In a toy gearbox, a crown gear turns a spindle that crosses its axis at right angles. This is the gear on the spindle. Places along it are from the spindle's end, plus beyond the end.

1. The spindle is 2.0 mm steel wire, knurled over its last 3.3 mm.
2. The crown has 24 teeth of module 0.5. They reach to 2.2 mm from the spindle's axis, their roots lie at 3.3, and they mesh between -1.1 and 0.
3. The spindle turns 2.4 times as fast as the crown, at up to 160 rpm.
4. A blocked spindle puts 2.9 mN·m on the gear.
5. A bearing rib stands at -3.9 and the crown's hub at +3.4. A wheel passes 3.8 from the axis.
6. A child sets its place along the shaft without measuring.
7. 200,000 a year.

A ratio of 2.4 from 24 teeth gives 10. With module 0.5 and a shift of +0.3, the tip radius is 3.15 mm: 0.15 clear of the crown's roots and 0.65 clear of the passing wheel. The wall from bore to tooth root is 1.0.

The crown meshes right up to the end of the shaft, so I let the teeth run on past it. I make the gear 4.5 long with a blind bore 3.6 deep. The shaft bottoms in it, which sets the depth by itself, and 0.9 mm of closed end keeps the mesh full if the spindle shifts endwise. The open end then stands 0.3 short of the bearing rib.

The bore is 1.98 and grips the knurl. Behind its 0.3 lead-in, 3.3 mm of length is left for that. A blocked spindle loads a tooth with 2.9 mN·m / 2.5 mm = 1.2 N. It is moulded in acetal and gated in the middle of the closed end, which touches nothing.

The part in CadQuery (millimetres):

```python
"""Spindle pinion. Z runs from its open end, which lies at -3.6 from the spindle's end, to its closed end at +0.9."""

import math
import cadquery as cq

KNURL_PRESS = 0.02  # under the knurls of the round shafts
SPINDLE_TEETH = 10
SHIFT = 0.3  # plus on pinions, minus on wheels
BACKLASH = 0.04  # off each tooth
LONG_PINION_FACE = 4.5
CROWN_MODULE = 0.5
ROUND_D = 2
SPINDLE_END = -21.2  # this and the next are from an origin elsewhere in the gearbox; only their difference counts here, the 0.9 of closed end
SPINDLE_PINION_END = -20.3


def polar(length, angle):
    return (length * math.cos(math.radians(angle)), length * math.sin(math.radians(angle)))


def socket(d, mouth, floor, lead=0.3):
    """The room of a hole with a lead-in at its mouth."""
    section = [(0, mouth - 0.1), (d / 2 + lead + 0.1, mouth - 0.1), (d / 2, mouth + lead), (d / 2, floor), (0, floor)]
    return cq.Workplane("XZ").polyline(section).close().revolve(360, (0, 0), (0, 1))


def teeth(module, count, shift):
    """An involute gear of 20 degrees with a tooth on +X."""
    pitch, pressure = module * count / 2, math.radians(20)
    base, tip, root = pitch * math.cos(pressure), pitch + module * (1 + shift), pitch - module * (1.25 - shift)
    half = (module * (math.pi / 2 + 2 * shift * math.tan(pressure)) - BACKLASH) / (2 * pitch) + math.tan(pressure) - pressure

    def flank(radius, side, tooth):
        roll = math.acos(min(base / radius, 1))
        return polar(radius, 360 * tooth / count + side * math.degrees(half - math.tan(roll) + roll))

    middle = (base + tip) / 2
    gear = cq.Workplane("XY").moveTo(*flank(root, -1, 0))
    for k in range(count):
        gear = (
            gear.lineTo(*flank(base, -1, k))
            .threePointArc(flank(middle, -1, k), flank(tip, -1, k))
            .lineTo(*flank(tip, 1, k))
            .threePointArc(flank(middle, 1, k), flank(base, 1, k))
            .lineTo(*flank(root, 1, k))
        )
        if k < count - 1:
            gear = gear.lineTo(*flank(root, -1, k + 1))
    return gear.close()


pinion = teeth(CROWN_MODULE, SPINDLE_TEETH, SHIFT).extrude(LONG_PINION_FACE)
pinion = pinion.cut(socket(ROUND_D - KNURL_PRESS, 0, LONG_PINION_FACE + SPINDLE_END - SPINDLE_PINION_END))

result = pinion
```
